We need the removable front of a drone's lower body. Behind it are the camera's mounts and the front legs' sockets, which must be reached with the rear shell left on. Datum is the deck's top face on the centreline. The cover runs from there up to a band at 109 mm, and forward from a seam 126 mm ahead of centre. It continues the body's skin: 94 mm half width and 181 mm half length at the deck, 101 and 188 mm at 50 mm up. The shell behind has four screw pads, 7 mm aft of the seam, at heights of 20 and 82 mm. The band has two, at ±75 mm and 115 mm up. All pads are 4.4 mm deep, for 2.2 mm screws. Nuts 6.3 mm wide stand on the deck at ±73 mm, 136 mm ahead. It bears only wind and handling; 60 a year.

At 60 a year a doubly curved skin is printed, in PA12 with a 2 mm wall, and the fastenings come with it at no cost.

The cover should come off forward, so nothing screws it down to the deck. Four tabs reach aft behind the shell's pads and two reach up behind the band's. They begin 4.4 mm under the skin, where the pads end, and are 5.2 mm thick with 1.7 mm pilot holes, so the screws cut their own thread. The canopy and then the band come off first, then the cover slides away.

A 2 mm flange along the foot rests on the deck and stiffens the open edge. It would catch on the two nuts, so it has 7.8 mm slots there, open toward the tail. Seams are 0.4 mm wide.

The part in CadQuery (millimetres):

```python
"""Nose cover. It draws off forward, and bares the gimbal's mounts and the front legs' sockets. The deck's top face lies at z = 306, and the nose points to -y."""

import math
from functools import cache
import cadquery as cq

DECK_TOP = 306
PILOT = {2.2: 1.7, 2.9: 2.3}  # for screws that cut their own thread
CLINCH = {3: (4.2, 6.3, 1.5), 4: (5.4, 7.9, 2)}  # self-clinching nuts: hole in the sheet, body and height
WALL, SEAM = 2, 0.4
BOW = [(0, 1), (0.08, 0.995), (0.26, 0.972), (0.44, 0.945), (0.55, 0.918), (0.66, 0.875), (0.84, 0.79), (0.955, 0.715), (0.997, 0.62), (1, 0.48), (1, 0.26), (1, 0)]
HULL = [(306, 94, 181), (331, 100, 187), (356, 101, 188), (381, 99, 186), (406, 95, 182), (431, 88, 175), (456, 77, 163), (481, 64, 143), (506, 46, 112)]  # z, half width, half length
BAND_Z = 415
BAND_SCREW = (75, 421)
RIM_PAD = 4.4
RIM_TAB = 9.6
NOSE_Y, FLANK_SCREW_Y, FLANK_SCREW_Z = -126, -119, (326, 388)  # the nose cover's seam and screws, round the flanks
CHIN_SCREWS = [(-73, -136), (73, -136), (-30, -102), (30, -102)]


def block(x, y, z, plane="XY"):
    """A box between the given limits."""
    return (
        cq.Workplane(plane)
        .workplane(offset=z[0])
        .center(sum(x) / 2, sum(y) / 2)
        .rect(x[1] - x[0], y[1] - y[0])
        .extrude(z[1] - z[0])
    )


def plan(z, half, length, outline):
    """A level section of four like quarters through the outline, which runs from the bow round to the beam."""
    steps = [0]
    for a, b in zip(outline, outline[1:]):
        steps.append(steps[-1] + math.hypot(a[0] - b[0], 1.8 * (a[1] - b[1])))
    quarter = cq.Edge.makeSpline(
        [cq.Vector(x * half, y * length, z) for x, y in outline],
        tangents=[cq.Vector(half, 0, 0), cq.Vector(0, -length / 1.8, 0)],
        parameters=steps,
        scale=False,
    )
    other = quarter.mirror("YZ")
    return cq.Wire.assembleEdges([quarter, quarter.mirror("XZ"), other.mirror("XZ"), other])


def hull(rows, outline, wall=0, past=(0, 0)):
    """A smooth upright body through rows (z, half width, half length); with wall, the room inside it, whose ends move by past."""
    sections = []
    for k, (z, half, length) in enumerate(rows):
        a, b = rows[max(k - 1, 0)], rows[min(k + 1, len(rows) - 1)]
        slopes = [(b[i] - a[i]) / (b[0] - a[0]) for i in (1, 2)]
        shift = past[0] if k == 0 else past[1] if k == len(rows) - 1 else 0
        sections.append(plan(z + shift, *[size + shift * s - wall * math.hypot(1, s) for size, s in zip((half, length), slopes)], outline))
    return cq.Workplane(obj=cq.Solid.makeLoft(sections))


@cache
def body(wall=0):
    return hull(HULL, BOW, wall, (-1, -1) if wall else (0, 0))


def on_skin(start, way):
    """The point and the normal where a line from inside leaves the hull."""
    start, way = cq.Vector(*start), cq.Vector(*way)
    skin = body().val()
    inside = cq.Edge.makeLine(start, start + way * 400).intersect(skin)
    end = max(inside.Vertices(), key=lambda v: v.Center().dot(way))
    face = min(skin.Faces(), key=lambda f: f.distance(end))
    return end.Center(), face.normalAt(end.Center())


def rim_places(x, z):
    """Level screws square to the bow: z points out, y up."""
    places = []
    for side in (-1, 1):
        point, normal = on_skin((side * x, 0, z), (0, -1, 0))
        places.append(cq.Plane(origin=point, xDir=(-normal.y, normal.x, 0), normal=(normal.x, normal.y, 0)))
    return places


def rim_tab(place, drop):
    """The cover's tab, which reaches behind a screw pad of the shell or the band."""
    return (
        block((-4, 4), (-drop - SEAM - 2.5, 3), (-RIM_TAB, -RIM_PAD), place)
        .intersect(body(WALL + SEAM))
        .union(block((-4, 4), (-drop - SEAM - 2.5, -drop - SEAM), (-RIM_TAB, 12), place))
        .cut(cq.Workplane(place).circle(PILOT[2.2] / 2).extrude(-(RIM_TAB + 1)))
        .intersect(body(WALL / 2))
    )


def flank_places():
    """Level screws just behind the nose cover: z points out, y aft."""
    return [
        cq.Plane(origin=on_skin((0, FLANK_SCREW_Y, z), (side, 0, 0))[0], xDir=(0, 0, -side), normal=(side, 0, 0))
        for side in (-1, 1)
        for z in FLANK_SCREW_Z
    ]


def foot_flange(span):
    nut = CLINCH[3][1] + 1.5
    slots = (  # clear of the two nuts on the deck
        cq.Workplane("XY", origin=(0, 0, DECK_TOP))
        .pushPoints([(x, y + 5) for x, y in CHIN_SCREWS[:2]])
        .slot2D(10 + nut, nut, 90)
        .extrude(WALL)
    )
    return (
        block((-110, 110), span, (DECK_TOP, DECK_TOP + WALL))
        .cut(hull([(DECK_TOP - 1, 86, 172), (DECK_TOP + 4, 86, 172)], BOW))
        .intersect(body(WALL / 2))
        .cut(slots)
    )


cover = (
    body()
    .intersect(block((-110, 110), (-200, NOSE_Y - SEAM), (DECK_TOP - 1, BAND_Z - SEAM)))
    .cut(body(WALL))
    .union(foot_flange((-200, NOSE_Y - SEAM)))
)
for place in rim_places(*BAND_SCREW):
    cover = cover.union(rim_tab(place, BAND_SCREW[1] - BAND_Z))
for place in flank_places():
    cover = cover.union(rim_tab(place, FLANK_SCREW_Y - NOSE_Y))

result = cover
```
